- **Job:** hang a depth camera behind the front wall of a mobile robot, so that it looks straight ahead.
- **Datum:** the underside of a steel top plate, above the middle of the camera's flat back.
- **Top plate:** two M4 threads, 26 mm behind the datum and 20 mm to each side.
- **Camera:** 90 mm wide, 25 mm high, 75 g. Its axis is 90 mm below the plate. Two M3 threads in its back, 5 mm deep, are 22.5 mm to each side. Its lead leaves at one end, 45 mm from the middle.
- **Room:** at camera height, 12 mm is free behind the camera's back.
- **Load:** jolts of 3 g at door sills, 2.2 N on the camera, may turn its view by 0.5° at most.
- **Surroundings:** dry, closed base.

The robot is built 500 times a year, with one camera each.

An angle of 2.28 mm aluminium sheet, laser cut and bent once, is enough for 75 g. Its leg hangs with its front face in the plane of the camera's back, and its foot runs rearward under the plate, where the screws can be reached from below.

The width of 64 mm takes both pairs of screws and leaves the camera's lead free at 45 mm. The leg ends 12 mm below the camera's axis. With the sheet and low screw heads, less than half of the 12 mm behind the camera is used.

Stiffness settles the thickness. 2.2 N at 90 mm turns the leg's end by 0.12°, and the foot's flexing up to its screws adds 0.06°: about 0.2° against the 0.5° allowed. Holes of 4.5 and 3.4 mm leave a little play for squaring the camera.

The part in CadQuery (millimetres):

```python
"""Camera bracket. Its origin lies on the top plate's underside, over the camera's back."""

import cadquery as cq


def pair(x, y=0, at=(0, 0)):
    """Two points, opposite each other about a centre."""
    return [(at[0] - x, at[1] - y), (at[0] + x, at[1] + y)]


M3_CLEAR = 3.4
M4_CLEAR = 4.5
BASE_TOP = 336
BASE_WALL = 2.7  # as formed
CAMERA_Z = 237
BRACKET_T, BRACKET_R = 2.28, 2.5  # aluminium brackets
TOP_T = 6.35
TOP_Z = BASE_TOP - BASE_WALL - TOP_T

CAMERA_SCREWS, CAMERA_BRACKET_SCREWS = pair(22.5), pair(20, 0, (0, 26))

bracket = (
    cq.Workplane("YZ")
    .polyline([
        (0, 0),
        (0, CAMERA_Z - TOP_Z - 12),
        (BRACKET_T, CAMERA_Z - TOP_Z - 12),
        (BRACKET_T, -BRACKET_T),
        (38, -BRACKET_T),
        (38, 0),
    ])
    .close()
    .extrude(64 / 2, both=True)
)
bracket = (
    bracket
    .edges(cq.selectors.NearestToPointSelector((0, 0, 0)))
    .fillet(BRACKET_R + BRACKET_T)
    .edges(cq.selectors.NearestToPointSelector((0, BRACKET_T, -BRACKET_T)))
    .fillet(BRACKET_R)
)
bracket = (
    bracket
    .faces(">Z").workplane(origin=(0, 0, 0))
    .pushPoints(CAMERA_BRACKET_SCREWS)
    .hole(M4_CLEAR)
    .faces("<Y").workplane(origin=(0, 0, CAMERA_Z - TOP_Z))
    .pushPoints(CAMERA_SCREWS)
    .hole(M3_CLEAR)
)

result = bracket
```
